Something has to close the bottom of a vertical bore in a PBT-GF30 housing for good and support the ejector tube standing in it. The hole is a round-ended oval that widens downward by 0.5° a side, from 7.29 x 10.49 mm at 8 mm above the housing's base to 7.41 x 10.61 mm where it meets a wider step, 8.8 x 12 mm and 1.2 deep, at the mouth; the tube's foot must rest exactly 8 mm above the housing's base, which leaves it 0.3 mm of end play. Drive air at up to 0.7 MPa acts on the tube's 5.8 mm top seat and pushes it down onto this part, and exhaust air must not leak past. Nothing may project below the base. Volume is 20,000 a year.

The load is 26.4 mm² × 0.7 MPa = 18.5 N, pushing the part out of its hole. The housing is PBT-GF30, so the same material lets the two be welded by ultrasound, which both holds and seals without a screw or a ring.

A flange 1.2 mm thick fills the step and seats on its shoulder. That fixes the height of the top face at 8 mm whatever the weld does. The ring of contact is about 20 mm², so the weld sees less than 1 MPa.

The oval body is drafted by 0.5°, the same as the hole, so it fits closely over its full height and stands straight while it is welded. It measures 7.3 x 10.5 mm at its base, which leaves about 0.07 mm a side. At 7.4 x 10.6 mm the gap would be only 0.016 mm a side, less than moulded parts vary, and a plug on the large side would wedge in the taper before its flange seats.

A solid block 8 mm high would sink as it cools and pull the top face out of flat. It is therefore hollow from below, with walls and top of about 1.5 mm and 0.5 mm fillets in the corners.

CAD program (CadQuery, mm):

```python
"""Plug under the ejector tube. Welded by ultrasound with its flange on the housing's shoulder, so that it leaves the tube 0.3 of end play; it carries 19 N."""

import cadquery as cq

WALL = 1.5
DRAFT = 0.5
PLUG_W = 7.2
PLUG_H = 8
FLANGE_W = 0.8
FLANGE_H = 1.2
JET_OVAL = (PLUG_W, 2 * 1.6)  # the hole's oval before draft and play: its width, and the distance between the centres of its round ends


def tracks(oval, grow=0):
    """The outline of a round-ended passage, wider by grow on each side."""
    width, length = oval
    w = width + 2 * grow
    return cq.Workplane("XY").slot2D(length + w, w, 90)


# drawn as welded, without the bead that melts
flange = tracks(JET_OVAL, FLANGE_W - 0.05).extrude(FLANGE_H, taper=DRAFT)
plug = tracks(JET_OVAL, 0.05).extrude(PLUG_H, taper=DRAFT)  # 0.07 of play a side, so that it can't wedge before the flange seats
hollow = (
    tracks(JET_OVAL, -WALL)
    .extrude(PLUG_H - WALL, taper=1)
    .faces(">Z")
    .edges()
    .fillet(0.5)
)

result = flange.union(plug).cut(hollow)
```
